Twelve times a year we need the upper guide for a hand-cranked steel ram in a camera crane's column. The ram is 108 mm across and slides 406 mm, during set-up only, in a tube of 118 mm bore and 130 mm outside diameter. A ring closes over the tube's end and leaves a recess 5 mm high and 130.4 mm across above it. At full lift the lower guide is about 380 mm below, so a 2.9 kN m tilting moment presses here with 7.6 kN. The guide should run dry and not score the ram.

A dry, slow slide against ground steel suits acetal, turned from stock. No mould pays at this number.

The sleeve reaches 45 mm down the tube. With the flange, the bearing length is 50 mm, so 7.6 kN over 108 × 50 mm is 1.4 MPa, low for acetal. The bore is 108.24 mm, which leaves the ram 0.24 mm of play. The outside is 117.9 mm, a close slip fit in the 118 mm tube, and the wall between is 4.8 mm.

A flange 128 mm across and 5 mm thick fills the recess under the closing ring. It holds the bush both ways, so no screw heads come near the sliding face. A 1 mm chamfer at the lower end leads it into the tube.

The model, in FreeCAD:

```python
"""Mouth bush, placed as in the crane: z = 0 is the ground, and the tube's end lies at COLUMN_TOP."""

import FreeCAD as App
import Part
from FreeCAD import Vector

COLUMN_D = 130
COLUMN_WALL = 6
COLUMN_TOP = 1253
RAM_D = 108


def turned(*profile):
    """A body of revolution about z from (radius, z) corners."""
    points = [Vector(r, 0, z) for r, z in profile]
    face = Part.Face(Part.makePolygon(points + points[:1]))
    return face.revolve(Vector(0, 0, 0), Vector(0, 0, 1), 360)


r, bore = COLUMN_D / 2 - COLUMN_WALL - 0.05, RAM_D / 2 + 0.12
result = turned((bore, COLUMN_TOP - 45), (r - 1, COLUMN_TOP - 45), (r, COLUMN_TOP - 44), (r, COLUMN_TOP), (64, COLUMN_TOP), (64, COLUMN_TOP + 5), (bore, COLUMN_TOP + 5))

Part.show(result)
```
